This part links a switch's handles to its cam and stops them. Angles are anticlockwise from the line-end direction, at mid swing; OFF is +35°, ON -35°. Radii are from the shaft.

- Two M8 bolts, 26 mm apart on a line at 125°, fix it to the hub.
- It carries 12 mm pins at radius 36, at 300° and 243°.
- A 42 x 5 mm cross-strip is welded on at radius 103, at 90°. Its 14 mm tongue, offset 14 mm toward 180°, passes through.
- Fixed 20 mm posts at radius 96, at 243° and 336°, are there to stop it.
- A 25 mm square bar at radius 64 sits at 28° with the contacts closed and 62° with them open. If the contacts weld, this part must stop against the bar about 6° before OFF.

Worst torque is 51 Nm. Make 500 a year.

Everything here lies in one plane, so a 5 mm S355 plate, laser cut, does all of it. It is zinc plated after the strip and pins are welded.

A horn 18 mm wide points down between the two posts and meets one at each end of the 70°. At 51 Nm the post pushes with about 540 N, 44 mm out from the round body: 24 Nm on 5 x 18² / 6 = 270 mm³, or 90 MPa.

The body's radius is 50 mm, which passes inside the bar with 1.5 mm clearance. Beyond it a short finger trails the bar and touches it only if the bar stays at 28° while the arm nears OFF, 6° short. That is the most stressed spot: 800 N, 16 mm from a root 8.3 mm deep, gives about 225 MPa against a yield of 355.

A broad arm reaches up to the cross-strip, with a 14.3 x 5.3 mm window that locates the tongue for welding.

CAD program (build123d, mm):

```python
"""Drive arm. Bolted to the hub. Its horn stops the handles at two posts; its short finger meets the crossbar if the blades stay in."""

from math import asin, cos, degrees, hypot, radians, sin
from build123d import *

SWING = 70
HUB_HOLE = 8.4
HUB_PITCH = 26
HUB_ANGLE = -50
PLAY = 0.3
HANDLE_OFF = 30
BLADE_SWING = 34
STUCK = 6
CAM_T = 5
PIN = 12
CAM_PIN_R = 36
DRIVE_ANGLE = 300
BAIL_R = 103
BAIL_W = 42
TONGUE_W = 14
BAR = 25
BAR_CORNER = 1.5
BAR_R = 64
BAR_ANGLE = 28
BAR_SLACK = 1.5
LOCK_R, LOCK_ANGLE, HORN_W = 96, 243, 18
COLLAR = 20
CUT = Mode.SUBTRACT


def polar(r, angle):
    return r * cos(radians(angle)), r * sin(radians(angle))


HORN_ANGLE = LOCK_ANGLE + degrees(asin((HORN_W + COLLAR + PLAY) / 2 / LOCK_R)) + SWING / 2
BAR_IN_ARM = (BAR_ANGLE - SWING / 2 + STUCK, BAR_ANGLE + BLADE_SWING + SWING / 2 + 2)
HUB_SCREWS, HUB_HOLES, ARM_HOLES = ([polar(i * HUB_PITCH / 2, HUB_ANGLE + turn) for i in (-1, 1)] for turn in (0, HANDLE_OFF, HANDLE_OFF - SWING / 2))


def outline(*corners, mode=Mode.ADD):
    """A closed outline; a third number rounds that corner."""
    with BuildSketch() as shape:
        Polygon(*[corner[:2] for corner in corners], align=None)
        for x, y, *radius in corners:
            if radius:
                fillet(shape.vertices().sort_by_distance((x, y, 0))[0], radius[0])
    add(shape.sketch, mode=mode)


def holes(d, points):
    with Locations(*points):
        Circle(d / 2, mode=CUT)


def window(at, length, width, radius=0.5):
    with Locations(at):
        RectangleRounded(length, width, radius, mode=CUT)


def bar_slot(start, end, spare):
    """The crossbar swings clear in it, and meets only the flat end at the finger, if the contacts weld."""
    inner, outer = BAR_R - BAR / 2 - BAR_SLACK, hypot(BAR_R + BAR / 2, BAR / 2) + BAR_SLACK
    with BuildSketch() as shape:
        with BuildLine():
            arcs = []
            for r in (inner, outer):
                beyond = degrees(asin((BAR / 2 + spare) / r))
                arcs.append(ThreePointArc(polar(r, start - beyond), polar(r, (start + end) / 2), polar(r, end + beyond)))
            for at in (0, 1):
                Line(arcs[0] @ at, arcs[1] @ at)
        make_face()
        fillet(shape.vertices(), BAR_CORNER)
    add(shape.sketch, mode=CUT)


top, r = BAIL_R + 11, BAR_R + BAR / 2
with BuildPart() as arm:
    with BuildSketch():
        Circle(BAR_R - BAR / 2 - BAR_SLACK)
        outline((-40, 0), (-66, 58, 20), (-36, top, 15), (BAIL_W / 2 + 6, top, 6), (BAIL_W / 2 + 6, 86, 6), (0, 70), (0, 0))
        outline((0, 0), (*polar(r, BAR_IN_ARM[0] - 24), 5), polar(r, BAR_IN_ARM[0] - 5))
        with Locations(Rot(0, 0, HORN_ANGLE) * Pos((LOCK_R + 3) / 2, 0)):
            RectangleRounded(LOCK_R + 3, HORN_W, 3)
        bar_slot(*BAR_IN_ARM, 0)
        window(((TONGUE_W - BAIL_W) / 2, BAIL_R), TONGUE_W + PLAY, CAM_T + PLAY, 0.2)
        holes(HUB_HOLE, ARM_HOLES)
        holes(PIN + 0.2, [polar(CAM_PIN_R, angle) for angle in (DRIVE_ANGLE, LOCK_ANGLE)])
    extrude(amount=CAM_T)

result = arm.part
```
